- One sheet of a servo motor's rotor core. It carries the magnets' flux and passes their torque to the shaft.
- Core: 66 mm long in two equal halves, 0.5 mm sheet.
- Datum: shaft axis, with the shaft's groove at 0°.
- Shaft: 42.06 js6; groove 8.1 wide, its floor 17.9 from the axis.
- Magnets: ten on each half, seated on a 90 mm diameter, each spanning 33.5°. Front row centred at 1.5°, rear row at -1.5°, both repeating every 36°.
- The magnets are bonded by hand and need side guides up to 1.5 high.
- Each half must be handled as one solid pack.
- Torque 48 Nm peak; 1,700 rpm.
- 792,000 sheets a year.

At 792,000 a year the sheet comes off a progressive die, in M400-50A. One shape has to serve both halves, or a second die is needed.

The guides between the magnets are nibs 1.5 mm wide and 1 mm high, the first at 19.5° from the tab. If a pack is turned over, they land at -19.5°, which is what the rear row needs.

The 42 mm bore gives a nominal 0.06 mm of interference on the shaft. An 8 mm tab, 3 mm high, sets the angle. If the grip failed, the tabs would carry 48 Nm at under 20 MPa.

Five 6 mm holes on a 64 mm circle serve as die pilots and then take the pins of the stacking fixture. Five grooves of 1 mm radius in the rim take the weld seams that make a pack. The seams stay below the surface, so the magnets above them seat flat.

CAD program (build123d, mm):

```python
"""Rotor lamination. The nibs between the magnets stand half the skew off the tab, so the rear pack is turned over"""

from build123d import *

SHEET = 0.5
POLES = 10
CORE_D = 90
CORE_BORE = 42
SKEW = 3
NIB_W, NIB_H, TAB_W, TAB_H = 1.5, 1, 8, 3
STACKING_HOLES, STACKING_D, STACKING_PCD = 5, 6, 64  # for the pins of the welding fixture
CORE_GROOVE_R = 1  # one beside each stacking hole, for the seams that make each half a pack

with BuildPart() as lamination:
    with BuildSketch():
        Circle(CORE_D / 2)
        with PolarLocations(CORE_D / 2, POLES, (360 / POLES + SKEW) / 2):
            RectangleRounded(2 * NIB_H, NIB_W, 0.3)
        Circle(CORE_BORE / 2, mode=Mode.SUBTRACT)
        with Locations((CORE_BORE / 2, 0)):
            RectangleRounded(2 * TAB_H, TAB_W, 0.5)
        with PolarLocations(STACKING_PCD / 2, STACKING_HOLES):
            Circle(STACKING_D / 2, mode=Mode.SUBTRACT)
        with PolarLocations(CORE_D / 2, STACKING_HOLES):
            Circle(CORE_GROOVE_R, mode=Mode.SUBTRACT)
    extrude(amount=SHEET)

result = lamination.part
```
